An M10 lifting eye has to be fixed to the 6 mm rear wall of a sealed underwater hull, and the wall must stay tight at 10 m even when a crew removes the eye. Design the piece that gives it a thread.

The eye's shank is 17 mm long and its collar 25 mm across. The collar bears on the wall's outer face. The ring's centre stands 22.5 mm off that face, and the crane pulls it upward, across the shank, with up to 2 kN. The wall has a round opening of 20.3 mm for your piece. Inside the hull, a rim passes 14 mm above the opening's centre.

Each machine has two, so 80 a year.

A nut or a through thread would put a seal under the eye, and that seal would go whenever the eye is taken off. A blind thread needs none. The boss is a 30 mm length of 20 mm S235 bar, which welds readily to the hull.

The M10 thread is 20 mm deep, for the 17 mm shank. With the tap's run-out and the drill's point, about 4 mm of solid steel remains at the inner end as the barrier to the water.

The crosswise pull pries the eye about the boss's edge: 2 kN × 22.5 mm over 10 mm is 4.5 kN in the thread. The ring of steel round it has 236 mm², so it sees 19 MPa. With a 10 mm radius the boss clears the rim by 4 mm.

The boss bears the pull, but the eye doesn't. Its shank and collar are those of a DIN 580 eye, which in M10 may take 1.7 kN at 45 degrees and less straight across the shank, so 2 kN is too much for it. Before the machine is lifted, a swivelling lifting point must take the eye's place. The eye's designer is asked for one rated for at least 2 kN sideways, with an M10 thread no longer than 20 mm, which fits the boss as it is. Its ring may stand up to 35 mm off the wall: 2 kN × 35 mm over 10 mm is 7 kN in the thread, and the steel round it sees 30 MPa. Its foot may be 25 mm across, like the eye's collar, because a lamp's bracket begins 13 mm below the opening's centre. A wider foot, up to 36 mm, needs a notch 6 mm deep in that bracket, and the weld at the rim dressed flush.

The boss is welded through the wall and dressed flush outside for the collar. The gap round it is only 0.15 mm, so with a square outer end the dressing would grind most of the weld away. That end has a chamfer of 3 mm x 45 degrees, which the weld fills, so a weld 3 mm deep stays after dressing. Drilling and tapping come after welding, so heat can't spoil the thread.

CAD program (CadQuery, mm):

```python
"""Eye boss. Welded through the rear wall, and dressed flush outside. Its thread is blind, so that no seal lies under the lifting eye."""

import math
import cadquery as cq

PITCH = {3: 0.5, 4: 0.7, 5: 0.8, 6: 1, 8: 1.25, 10: 1.5, 12: 1.75, 16: 2}  # ISO 261 coarse
EYE_BOSS_D, EYE_BOSS_L = 20, 30
EYE_BOSS_BEVEL = 3  # x 45 degrees, on the outer end; the weld fills it, and is left there when it is dressed flush


def rod(d, z0, z1):
    return cq.Workplane("XY").workplane(offset=z0).circle(d / 2).extrude(z1 - z0)


def drilled(d, depth):
    """A blind hole down from z = 0, with the point of a 140 degree drill."""
    return (
        cq.Workplane("XZ")
        .polyline([(0, 0), (d / 2, 0), (d / 2, -depth), (0, -depth - d / 2 * math.tan(math.radians(20)))])
        .close()
        .revolve(360, (0, 0), (0, 1))
    )


def core_drill(d):
    return round(d - PITCH[d] + 0.01, 1)


def tapped(d, depth):
    """A blind thread down from z = 0, drilled three pitches deeper."""
    return rod(d, -depth, 0).union(drilled(core_drill(d), depth + 3 * PITCH[d]))


boss = (
    rod(EYE_BOSS_D, -EYE_BOSS_L, 0)
    .faces(">Z")
    .edges()
    .chamfer(EYE_BOSS_BEVEL)
    .cut(tapped(10, 20))
)

result = boss
```
